A vertical pump shaft, 4.97 mm in diameter and turning at about 3,000 rpm, needs steadying where it passes through a stainless plate 2.66 mm thick with a 10 mm hole. The bearing runs in whatever the bath holds (water, glycol or silicone oil) from -20 to 200 °C, without other lubrication and without ever gripping the shaft; an impeller turns 6.1 mm below the plate's upper face, while the space above is free. It must stay in the plate when the shaft is drawn out, and 2,000 are used each year.

PTFE runs in all three liquids and bears 200 °C, but it grows about 0.011% per kelvin more than steel. Over 180 K a 10 mm neck held in the plate wants to grow 0.2 mm and can only go inward. That is twice the 0.1 mm running clearance, so a plain bush would seize.

The running bore therefore sits above the plate, in a flange 14 mm across and 8 mm high that is free to grow outward. There it is 5.07 mm for 7 mm of length. Through the plate the bore opens to 5.5 mm, which leaves room for the neck to swell.

The neck is 10.08 mm, a light press in the hole. It ends 5 mm below the flange, about 1 mm above the impeller. A groove 1.1 mm wide, just under the plate, takes a standard 10 mm circlip, because a press fit in PTFE relaxes with heat. It is turned from bar in one clamping, so bore and neck stay concentric.

The part in CadQuery (millimetres):

```python
"""Bush. Its flange stands on z = 0, and its neck points down."""

import cadquery as cq

BUSH_D, BUSH_L, BUSH_FLANGE, BUSH_RIM, BUSH_BORE = 10, 13, 14, 8, 5.07  # the shaft runs in the flange, which is free to grow with heat
BUSH_RELIEF, BUSH_RELIEF_L = 5.5, 6  # where the plate keeps the PTFE from growing
GROOVE_D, GROOVE_W, GROOVE_Z = 9.6, 1.1, 2.8  # for a circlip DIN 471 10 x 1


def turned(*outline):
    """The outline (radius, z), revolved about z."""
    return cq.Workplane("XZ").polyline(outline).close().revolve(360, (0, 0), (0, 1))


seat, end, step = BUSH_D / 2 + 0.04, BUSH_RIM - BUSH_L, BUSH_RIM - BUSH_L + BUSH_RELIEF_L

result = turned((BUSH_BORE / 2, BUSH_RIM), (BUSH_FLANGE / 2, BUSH_RIM), (BUSH_FLANGE / 2, 0), (seat, 0), (seat, -GROOVE_Z), (GROOVE_D / 2, -GROOVE_Z),
                (GROOVE_D / 2, -GROOVE_Z - GROOVE_W), (seat, -GROOVE_Z - GROOVE_W), (seat, end + 0.3), (BUSH_D / 2 - 0.2, end),
                (BUSH_RELIEF / 2, end), (BUSH_RELIEF / 2, step), (BUSH_BORE / 2, step))
```
